- Centres the rotor of a magnetic base and keeps it from lifting off its bearing.
- Datum: the sole's top face, z = 0. The sole has an M4 thread right through its 7 mm; its underside slides on a platen that nothing may touch.
- Around the pin: a thrust bearing with a 5 mm bore, up to z = 4, then a bronze bush with a 5 mm bore from z = 4.25 to 7.25. The bush's flange is 10 mm across.
- The rotor turns 60° by hand and needs 0.1 to 0.3 mm of end play. Magnets hold it down, so there is no steady lift.
- Room for a head: 11 mm across, up to z = 10.5.
- Worst side load: 100 N on the lever at radius 55 mm, against a stop at 25.5 mm, puts 116 N on the bush.
- It is fitted from above, in a clean room product. 400 a year.

A shoulder screw does both jobs in one piece. The shoulder is 4.96 mm across, so the 5 mm bush turns on it with 0.04 mm of play. It is 7.45 mm long, which puts the head 0.2 mm above the bush's flange: the screw can be tightened hard and the rotor still turns.

The side load is 100 × 55 / 25.5 - 100 = 116 N. The shoulder's end is clamped flat on the sole, so the thread doesn't have to resist that push alone. A neck 3 mm across and 1.4 mm long lets the M4 thread run out before the shoulder, which can then seat fully.

The thread end reaches 6 mm down and stays 1 mm above the platen. The head, 10 × 2.5 mm, covers the bush's flange and ends 0.55 mm under the ceiling. It has a plain 1.2 mm screwdriver slot.

Stainless steel 303 turns well and resists rust without a plating that could flake into the bearing.

The part in CadQuery (millimetres):

```python
"""Pivot screw."""

import cadquery as cq

M4_D = 4
EDGE = 0.3
CORNER = 0.5
LEVER_GAP = 0.25
LEVER_T = 2.5
PIVOT_D, PIVOT_HEAD_D, PIVOT_HEAD_H, PIVOT_THREAD_L = 5, 10, 2.5, 6
PIVOT_NECK_D, PIVOT_NECK_L, PIVOT_SLOT, PIVOT_PLAY = 3, 1.4, 1.2, 0.04
PIVOT_BUSH_FLANGE_H = 1
PIVOT_BUSH_Z = 3.5
PIVOT_END_PLAY = 0.2
PIVOT_L = LEVER_GAP + LEVER_T + PIVOT_BUSH_Z + PIVOT_BUSH_FLANGE_H + PIVOT_END_PLAY

pivot = (
    cq.Workplane("XY")
    .circle((PIVOT_D - PIVOT_PLAY) / 2)
    .extrude(PIVOT_L)
    .faces(">Z")
    .workplane()
    .circle(PIVOT_HEAD_D / 2)
    .extrude(PIVOT_HEAD_H)
    .faces("<Z")
    .workplane()
    .circle(PIVOT_NECK_D / 2)
    .extrude(PIVOT_NECK_L)
    .faces("<Z")
    .workplane()
    .circle(M4_D / 2)
    .extrude(PIVOT_THREAD_L - PIVOT_NECK_L)
)
pivot = pivot.faces("<Z").edges().chamfer(CORNER)
pivot = pivot.faces(">Z").edges().chamfer(EDGE)

result = (
    pivot.faces(">Z")
    .workplane()
    .rect(PIVOT_HEAD_D + 1, PIVOT_SLOT)
    .cutBlind(-PIVOT_SLOT)
)
```
